The turret of a welding robot turns on the base (J1) and carries the shoulder joint (J2).

Datum: J1 axis at the turret's lower face; x forward, z up.

- J1 reducer, from below: spigot Ø182 × 18, 12 M8 on Ø204.
- Its gear, Ø136, z = 29 to 45, runs in grease; a fixed cable tube, Ø55, rises through it to z = 69.
- J1 motor, upright at x = −85: flange 110 square at z = 73, spigot Ø95, 4 M8 on Ø130.
- J2 axis along y at x = 160, z = 260. Reducer flange Ø189 at y = −69, spigot Ø160 × 40, 16 M8 on Ø174; an identical motor, coaxial, flange at y = −7.
- The lower arm turns beyond y = −97.
- A Ø64 stop post at radius 195, 171° from zero, must be met at +158° and −176°.
- Two Ø30 stop posts for the lower arm stand on the side at y = −97, 145 from the J2 axis, at 193° and 227° from upright, turning forward.
- A plate that holds the arm's cables is screwed to the same side by two M6, at x = −36 and −12, z = 143.
- Peak torques: J1 1,225 N m, J2 1,900 N m.
- 60 a year.

Two joints at right angles, two motors and a grease bath meet here. A weldment would need many bent plates and would warp under the seats. I sand-cast it in ductile iron and mill it from four sides, with 3 mm of stock on the motor seats and the J2 side, and 9 mm below. Both reducer bores are drawn solid in the casting, in lumps 85 and 96 mm thick, which are prone to shrinkage pores just where the seats lie; they must be cored, J1's up through the gear room, with 3 mm of stock, before the pattern is made.

The body is a shell, cored open to the rear, so the J1 motor and the cables go in from behind and above. That motor stands on a shelf over a boss and a rib, which tie it to the floor.

The J2 motor is sunk in a barrel of 108 mm radius. Its pocket is 168 mm wide, for a flange at most 156 mm across corners. A 20 mm web separates it from the reducer and carries its spigot. The gear room is bored to 142 mm, and a seal round the tube closes the grease in.

The J1 stop lug points forward. It is 24 mm wide at its tip: asin((12 + 32) / 195) = 13°, which gives both stop angles. It flares to 68 mm at its root. Two sockets in the side take J2's stop posts. Lower on that side the wall is left plain: a cast lug there, 65 mm out into the arm's space, would carry nothing.

The model, in build123d:

```python
"""Turret. z = 0 lies 145 below its lower face."""

import math
from bisect import bisect
from functools import cache
from itertools import accumulate
from types import SimpleNamespace as Sizes
from build123d import *

PITCH = {2.5: 0.45, 3: 0.5, 4: 0.7, 5: 0.8, 6: 1, 8: 1.25, 10: 1.5, 12: 1.75, 16: 2}
LEAD_IN, SEAL_LEAD_IN = 0.5, 1
MODULE = 2
J2_OUT = 160
J2_UP = 405
LIMITS = Sizes(j1=(-174, 156), j2=(-75, 135), j3=(-170, 83), j4=(-180, 180), j5=(-130, 130), j6=(-360, 360))  # each joint's range, in degrees
MAIN_POST = Sizes(d=30, sunk=36, play=0.04, head=(42, 6), puller=10, sleeve=(30.5, 64, 32), spot=68)
OVERRUN = 2
J1_STOP = Sizes(r=195, angle=(sum(LIMITS.j1) + 360) / 2, lug=210, top=176, flare=(204, 140, 34), boss=(58, 104))
J2_STOP = Sizes(r=145, angles=(193, -133), boss=(80, 44))
MARK = Sizes(d=2, deep=2)  # a pair of these lines up across each joint at its zero
MOTOR_2000 = Sizes(side=110, t=12, pilot=95, spigot=5, circle=130, m=8, shaft=22, reach=38, end=6, stator=112, brake=38, encoder=28, rotor=62, cord=2)
J1_GEAR = Sizes(d=222, t=18, circle=204, n=12, m=8, body=182, rear=18, nose=182, out=40, out_d=160, out_circle=125, out_n=8, out_m=10, thread=20, proud=4.5, bore=46, tube=55, ratio=32.54)
J2_GEAR = Sizes(d=189, t=20, circle=174, n=16, m=8, body=160, rear=40, nose=158, out=34, out_d=136, out_circle=104, out_n=12, out_m=10, thread=19, proud=4.5, bore=35, ratio=129)
J1_TEETH = (19, 66)
J1_OFFSET = sum(J1_TEETH) * MODULE / 2
GREASE_PLUG = Sizes(m=10, pitch=1, length=8, key=5)  # DIN 906
HARNESS_PLATE = Sizes(x=-24, z=352, d=54, hole=34, drop=64, screws=24)  # on the turret's side, between the loops of J1 and J2
BASE = Sizes(d=280, seam=145, gap=1.5, foot=340, bolts=300, foot_t=20, spot=36, lobe=72, rear=235, box_w=200, box_h=140, wall=12, under=82, roof=96, well=234, bore=60, clamp=16, window=(160, 90), window_z=70, plate=(186, 124), screws=(172, 108), dowels=256)
TURRET_ROWS = [(136, -140, 140, -140, 140, 2, 0), (160, -143, 141, -140, 140, 2, 0), (200, -165, 154, -138, 140, 2.2, 0), (240, -158, 182, -132, 138, (2.3, 2.6), 0),
               (290, -92, 224, -132, 124, (2.6, 3.6), 0), (345, 0, 256, -135, 98, (3.2, 5.5), 0), (513, 52, 268, -135, 70, (4, 6), 0)]
TURRET_ROOM = [(174, -128, 132, -127, 128, 2, 0), (205, -135, 145, -124, 128, 2.2, 0), (236, -130, 166, -108, 126, (2.3, 2.6), 0), (264, -102, 184, -86, 119, (2.5, 3.1), 0), (300, -58, 200, -85, 106, (2.6, 3.6), 0), (340, 10, 190, -84, 84, (3, 4), 0)]
TURRET = Sizes(r=108, face=-97, relief=266, motor_seat=218, gear_room=142, gear_top=194, pinion_room=48, seal=(70, 8), hatch=(-95, -42, 160), pocket=168, sleeve=186, web=20, plugs=(-5, 104, 134))
TURRET_NECK = Sizes(y=(-58, 46), outline=((20, 330), (100, 330), (100, 378), (60, 378, 8)))  # the room reaches up between hatch and barrel; x and z
J1_SHELF = Sizes(x=-110, size=(170, 124), boss=68, rib=20)  # the J1 motor's seat stands on a boss round the pinion, and a rib from there to the rear wall
J2_SEAT = TURRET.face + J2_GEAR.t + J2_GEAR.m
J2_MOTOR_SEAT = J2_SEAT + J2_GEAR.rear + 2 + TURRET.web
UP, DOWN = (Align.CENTER, Align.CENTER, Align.MIN), (Align.CENTER, Align.CENTER, Align.MAX)
CUT = Mode.SUBTRACT
WAYS = {"+X": (1, 0, 0), "-X": (-1, 0, 0), "+Y": (0, 1, 0), "-Y": (0, -1, 0), "+Z": (0, 0, 1), "-Z": (0, 0, -1)}
DRAFT = math.tan(math.radians(1.5))
STOCK = 3  # machining allowance on the castings


def facing(way, x=0, y=0, z=0):
    """A work plane at a point, looking along one of the axes."""
    return Plane((x, y, z), x_dir=(0, 1, 0) if "X" in way else (1, 0, 0), z_dir=WAYS[way]).location


def behind(place):
    """The same plane, seen from its other side."""
    return place * Rot(180, 0, 0)


def spots(place, points):
    return [place * Pos(*p) for p in points]


def ring(place, circle, count, start=None):
    """A bolt circle; it straddles the axes unless a start angle is given."""
    angles = [math.radians((180 / count if start is None else start) + 360 * k / count) for k in range(count)]
    return spots(place, [(circle / 2 * math.cos(a), circle / 2 * math.sin(a)) for a in angles])


def pair(place, apart):
    return spots(place, [(-apart / 2, 0), (apart / 2, 0)])


def lifted(places, by):
    return [p * Pos(0, 0, by) for p in places]


def outline(points):
    """A face through corners (x, y), or (x, y, radius) where they are rounded."""
    if sum(a[0] * b[1] - a[1] * b[0] for a, b in zip(points, [*points[1:], points[0]])) < 0:
        points = points[::-1]
    turns = []
    for k, point in enumerate(points):
        here, before, after = (Vector(*p[:2]) for p in (point, points[k - 1], points[(k + 1) % len(points)]))
        a, b = (before - here).normalized(), (after - here).normalized()
        radius, half = point[2] if len(point) > 2 else 0, math.radians(a.get_angle(b)) / 2
        run = radius / math.tan(half)
        turns.append((here + a * run, here + (a + b).normalized() * (radius / math.sin(half) - radius), here + b * run) if radius else (here, None, here))
    edges = []
    for (start, middle, end), following in zip(turns, [*turns[1:], turns[0]]):
        edges += [Edge.make_three_point_arc(start, middle, end)] if middle is not None else []
        edges += [Edge.make_line(end, following[0])] if (following[0] - end).length > 1e-6 else []
    return Face(Wire(edges))


def oblong(size, radius=0):
    return [(i * size[0] / 2, j * size[1] / 2, radius) for i, j in ((-1, -1), (1, -1), (1, 1), (-1, 1))]


def pad(place, points, depth, mode=Mode.ADD, both=False, taper=0):
    """Extrudes an outline from a work plane."""
    extrude(place * outline(points), amount=depth, both=both, taper=taper, mode=mode)


def spin(profile, place=Location(), mode=Mode.ADD):
    """Revolves a profile of (diameter, z) or (diameter, z, radius) about the work plane's normal."""
    revolve(place * (Plane.XZ * outline([(p[0] / 2, *p[1:]) for p in profile])), Axis.Z.located(place), mode=mode)


def boss(places, d, height, mode=Mode.ADD):
    with Locations(*places):
        Cylinder(d / 2, height, align=UP, mode=mode)


def drill(places, d, depth):
    with Locations(*places):
        Cylinder(d / 2, depth, align=DOWN, mode=CUT)


def tap(places, m, depth):
    """Blind threads, with the tap drill three pitches deeper."""
    drill(places, m, depth)
    drill(places, round(m - PITCH[m], 1), depth + 3 * PITCH[m])


def zero_mark(place):
    boss(lifted([place], -MARK.deep), MARK.d, 3 * MARK.deep, CUT)


def post_sockets(places):
    for place in places:
        seat(place, MAIN_POST.d, MAIN_POST.sunk)


def polar(place, r, angle):
    """At that radius, and that angle from the plane's y toward its x."""
    return place * Pos(r * math.sin(math.radians(angle)), r * math.cos(math.radians(angle)))


def seat(place, d, depth, lead_in=LEAD_IN):
    """A bore for a spigot or bearing, with its lead-in."""
    spin([(0, 0), (d + 2 * lead_in, 0), (d, -lead_in), (d, -depth), (0, -depth)], place, CUT)


def gland(motor):
    """Diameter and depth of the step round a motor's spigot, in which its flange squeezes an O-ring by a fifth."""
    return motor.pilot + 2.7 * motor.cord, 0.8 * motor.cord


def sealed_seat(place, motor, depth):
    d, deep = gland(motor)
    drill([place], d, deep)
    seat(place * Pos(0, 0, -deep), motor.pilot, depth - deep)


def hull(d0, d1, apart):
    """Two circles and their tangents, the second along +y."""
    lean = math.asin((d0 - d1) / 2 / apart)
    x, y = math.cos(lean) / 2, math.sin(lean) / 2
    a, b, c, d = (d0 * x, d0 * y), (d1 * x, apart + d1 * y), (-d1 * x, apart + d1 * y), (-d0 * x, d0 * y)
    return Face(Wire([Edge.make_line(a, b), Edge.make_three_point_arc(b, (0, apart + d1 / 2), c), Edge.make_line(c, d), Edge.make_three_point_arc(d, (0, -d0 / 2), a)]))


def section(x, y0, y1, z0, z1, n, mid, slope):
    """The outline across X at x: y0 to y1 wide at height mid, z0 to z1 high. n: 2 an ellipse, 3 full, 6 nearly square; (above, below) if they differ. Both halves lean in from mid by slope, the draft."""
    y, half, edges = (y0 + y1) / 2, (y1 - y0) / 2, []
    for high, power in zip((z1 - mid, z0 - mid), n if isinstance(n, tuple) else (n, n)):
        lean = min(slope * abs(high), 0.6 * half)
        turns = [k * math.pi / 400 for k in range(401)]
        rise = [abs(math.sin(t)) ** (2 / power) if 0 < k < 400 else 0 for k, t in enumerate(turns)]
        fine = [Vector(x, y + (half - lean * r) * math.copysign(abs(math.cos(t)) ** (2 / power), math.cos(t)), mid + high * r) for t, r in zip(turns, rise)]
        run = [0, *accumulate((b - a).length for a, b in zip(fine, fine[1:]))]
        spots = [(bisect(run, s := run[-1] * k / 12) - 1, s) for k in range(1, 12)]
        points = [fine[0], *(fine[i] + (fine[i + 1] - fine[i]) * ((s - run[i]) / (run[i + 1] - run[i])) for i, s in spots), fine[-1]]
        ways = [Vector(0, -lean, way * high).normalized() * (run[-1] / 12) for way in (1, -1)]
        edges.append(Edge.make_spline(points, ways, parameters=list(range(13)), scale=False))
    return Wire(edges)


def rounded(s, depth, how):
    """Rows that close the end s over depth: a "dome", a barrel about "y" or "z" (which narrows at its tip, for draft), or "flat" with an edge of that radius."""
    x, y0, y1, z0, z1, n, mid = s
    y, out = (y0 + y1) / 2, []
    for f in (0.12, 0.2, 0.3, 0.4, 0.5, 0.6, 0.7, 0.8, 0.87, 0.93, 0.97, 0.99, 1):
        fy, fz = {"dome": (f, f), "y": (1, f), "z": (f, 1 - (1 - f) ** 4 * 1.3), "flat": (1, 1)}[how]
        edge = abs(depth) * (1 - f) * (how == "flat")
        out.append((x + depth * (1 - math.sqrt(1 - f * f)), y + (y0 - y) * fy + edge, y + (y1 - y) * fy - edge, mid + (z0 - mid) * fz + edge, mid + (z1 - mid) * fz - edge, n, mid))
    return out


def even(rows):
    """Rows at even steps, on curves that pass through the given ones and never overshoot them: a loft through uneven sections bulges."""
    flat = [(*r[:5], *(r[5] if isinstance(r[5], tuple) else (r[5], r[5])), r[6]) for r in rows]
    steps = [math.hypot(b[0] - a[0], max(abs(v - u) for u, v in zip(a[1:5], b[1:5]))) for a, b in zip(flat, flat[1:])]
    rates = [[(v - u) / h for u, v in zip(a, b)] for a, b, h in zip(flat, flat[1:], steps)]
    slopes = [rates[0], *([2 * p * q / (p + q) if p * q > 0 else 0 for p, q in zip(a, b)] for a, b in zip(rates, rates[1:])), rates[-1]]
    out, count = [], min(max(round(sum(steps) / 15), 20), 40)
    for i in range(count):
        s, k = i * sum(steps) / (count - 1), 0
        while k < len(steps) - 1 and s > steps[k]:
            s, k = s - steps[k], k + 1
        t, h = s / steps[k], steps[k]
        r = [(1 + 2 * t) * (1 - t) ** 2 * a + t * (1 - t) ** 2 * h * p + t * t * (3 - 2 * t) * b + t * t * (t - 1) * h * q for a, b, p, q in zip(flat[k], flat[k + 1], slopes[k], slopes[k + 1])]
        out.append((*r[:5], (r[5], r[6]), r[7]))
    return out


def flowing(rows, start=None, end=None, at=Plane.XY):
    """A smooth, drafted solid along X through rows (x, y0, y1, z0, z1, n, mid). start and end, (depth, how), round its ends."""
    rows = [(*r[:6], r[6] if len(r) > 6 else (r[3] + r[4]) / 2) for r in rows]
    if start:
        rows = rounded(rows[0], *start) + rows[1:]
    if end:
        rows = rows[:-1] + rounded(rows[-1], -end[0], end[1])[::-1]
    rows = even(rows)
    near = [(rows[max(k - 1, 0)], rows[min(k + 1, len(rows) - 1)]) for k in range(len(rows))]
    steep = [min(math.hypot(1, max(abs(b[1] - a[1]), abs(b[2] - a[2])) / (b[0] - a[0])), 4) for a, b in near]
    return Solid.make_loft([at * section(*r, DRAFT * s) for r, s in zip(rows, steep)])


UPRIGHT_Y = Plane((0, 0, 0), x_dir=(0, 0, 1), z_dir=(0, 1, 0))  # rows rise along z, and the mould parts across y
J1_CASE = facing("-Z", z=BASE.seam)
J1_MOTOR = facing("-Z", -J1_OFFSET, 0, TURRET.motor_seat)
J2_CASE = facing("-Y", J2_OUT, J2_SEAT, J2_UP)
J2_MOTOR = facing("-Y", J2_OUT, J2_MOTOR_SEAT, J2_UP)


def motor_holes(place, s):
    return ring(behind(place), s.circle, 4)


J1_PLUGS = pair(Pos(TURRET.plugs[0], 0, TURRET.motor_seat + STOCK) * Rot(0, 0, 90), TURRET.plugs[1])  # each grease bath is filled through one hole, and vented through the other
J2_PLUGS = ring(behind(J2_MOTOR), TURRET.plugs[2], 2)
J2_POSTS = [polar(facing("-Y", J2_OUT, TURRET.face, J2_UP), J2_STOP.r, angle) for angle in J2_STOP.angles]
J1_LUG = J1_STOP.r * math.sin(math.radians(J1_STOP.angle - LIMITS.j1[1] - OVERRUN)) - MAIN_POST.sleeve[1] / 2  # half its width
HARNESS_SEAT = facing("-Y", HARNESS_PLATE.x, TURRET.face, HARNESS_PLATE.z)
HARNESS_SCREWS = pair(Pos(0, -HARNESS_PLATE.drop), HARNESS_PLATE.screws)


def hatch_outline():
    """The opening over the J1 motor and the cable tube."""
    rear, front, d = TURRET.hatch
    return [(rear - d, -d / 2), (front + d / 2, -d / 2, d / 2), (front + d / 2, d / 2, d / 2), (rear - d, d / 2)]


@cache
def turret_skin():
    nose, root, wide = J1_STOP.flare
    with BuildPart() as skin:
        add(flowing(TURRET_ROWS, end=(TURRET.r, "z"), at=UPRIGHT_Y))
        pad(facing("-X", 300), [(TURRET.face - STOCK, -600), (TURRET.face - STOCK, -TURRET.relief, 12), (-200, -TURRET.relief + 100), (-200, -600)], 600, CUT)
        for way in (1, -1):
            pad(facing("-Y"), [(120, BASE.seam - 9), (J1_STOP.lug, BASE.seam - 9), (J1_STOP.lug, J1_STOP.top, 6), (120, J1_STOP.top + 8)], way * J1_LUG, taper=2)
            loft([facing("-Y", y=way * y) * outline([(110, BASE.seam - 8 + lean), (tip, BASE.seam - 8 + lean), (tip, J1_STOP.top - 2 - lean), (110, J1_STOP.top + 4 - lean)])
                  for y, tip, lean in ((0, nose, 0), (wide, root, 2))], ruled=True)  # the lug flares to its root
    return skin.part


@cache
def turret_room():
    """The cored hollow of the shell, open to the rear."""
    with BuildPart() as room:
        add(flowing(TURRET_ROOM, at=UPRIGHT_Y))
        pad(facing("-Y", y=TURRET_NECK.y[1]), TURRET_NECK.outline, TURRET_NECK.y[1] - TURRET_NECK.y[0])
        spin([(0, 160), (TURRET.gear_room + 30, 160), (TURRET.gear_room + 24, TURRET.motor_seat + STOCK, 8), (0, TURRET.motor_seat + STOCK)], mode=CUT)
        pad(Pos(J1_SHELF.x, 0, TURRET.gear_top), oblong(J1_SHELF.size, 14), TURRET.motor_seat + STOCK - TURRET.gear_top, CUT)
        extrude(Pos(-J1_OFFSET, 0, 160) * Rot(0, 0, 90) * hull(J1_SHELF.boss, J1_SHELF.rib, J1_SHELF.boss), amount=TURRET.motor_seat - 160, dir=(0, 0, 1), mode=CUT)
        spin([(0, -160), (TURRET.sleeve, -160), (TURRET.sleeve, 30), (2 * TURRET.r, 45), (2 * TURRET.r, 120), (0, 120)], facing("-Y", J2_OUT, 0, J2_UP), CUT)
        drill(lifted(J2_POSTS, 50), J2_STOP.boss[0], J2_STOP.boss[1] + 50)
        pad(Pos(0, 0, TURRET.motor_seat + STOCK), hatch_outline(), 330)
    return room.part


@cache
def motor_pocket():
    """The cored pocket in which the J2 motor is sunk."""
    with BuildPart() as pocket:
        spin([(0, STOCK), (TURRET.pocket, STOCK, 4), (TURRET.pocket + 6, 190), (0, 190)], behind(J2_MOTOR))
    return pocket.part


seal_d, seal_w = TURRET.seal
with BuildPart() as turret:
    add(turret_skin())
    add(turret_room(), mode=CUT)
    add(motor_pocket(), mode=CUT)
    split(bisect_by=Plane.XY.offset(BASE.seam))
    seat(J1_CASE, J1_GEAR.body, J1_GEAR.rear + 2, SEAL_LEAD_IN)
    drill([J1_CASE], TURRET.gear_room, TURRET.gear_top - BASE.seam)
    seat(facing("-Z", z=TURRET.gear_top), seal_d, seal_w)
    drill([facing("-Z", z=TURRET.gear_top)], J1_GEAR.tube + 4, 32)
    tap(ring(J1_CASE, J1_GEAR.circle, J1_GEAR.n), J1_GEAR.m, 15)
    pad(behind(J1_MOTOR), oblong((MOTOR_2000.side + 6,) * 2, 10), STOCK + 1, CUT)
    sealed_seat(behind(J1_MOTOR), MOTOR_2000, MOTOR_2000.spigot + 1)
    drill([behind(J1_MOTOR)], TURRET.pinion_room, TURRET.motor_seat - BASE.seam - J1_GEAR.rear)
    tap(motor_holes(J1_MOTOR, MOTOR_2000), MOTOR_2000.m, 13)
    drill(J1_PLUGS, GREASE_PLUG.m, TURRET.motor_seat + STOCK - TURRET.gear_top)
    pad(facing("-Y", J2_OUT, TURRET.face, TURRET.relief + 202), oblong((600, 400)), 20, CUT)
    boss([J2_CASE], J2_GEAR.d + 3, J2_SEAT - TURRET.face, CUT)
    seat(J2_CASE, J2_GEAR.body, J2_GEAR.rear + 2, SEAL_LEAD_IN)
    tap(ring(J2_CASE, J2_GEAR.circle, J2_GEAR.n), J2_GEAR.m, 18)
    boss([behind(J2_MOTOR)], TURRET.pocket - 12, STOCK + 1, CUT)
    sealed_seat(behind(J2_MOTOR), MOTOR_2000, TURRET.web)
    tap(motor_holes(J2_MOTOR, MOTOR_2000), MOTOR_2000.m, 13)
    drill(J2_PLUGS, GREASE_PLUG.m, TURRET.web)
    boss(J2_POSTS, MAIN_POST.spot, 50, CUT)
    post_sockets(J2_POSTS)
    tap([HARNESS_SEAT * p for p in HARNESS_SCREWS], 6, 10)
    zero_mark(facing("+Y", 0, BASE.d / 2, BASE.seam + 6))
    zero_mark(facing("+X", J2_OUT + TURRET.r - 3, TURRET.face + 7, J2_UP))

result = turret.part
```
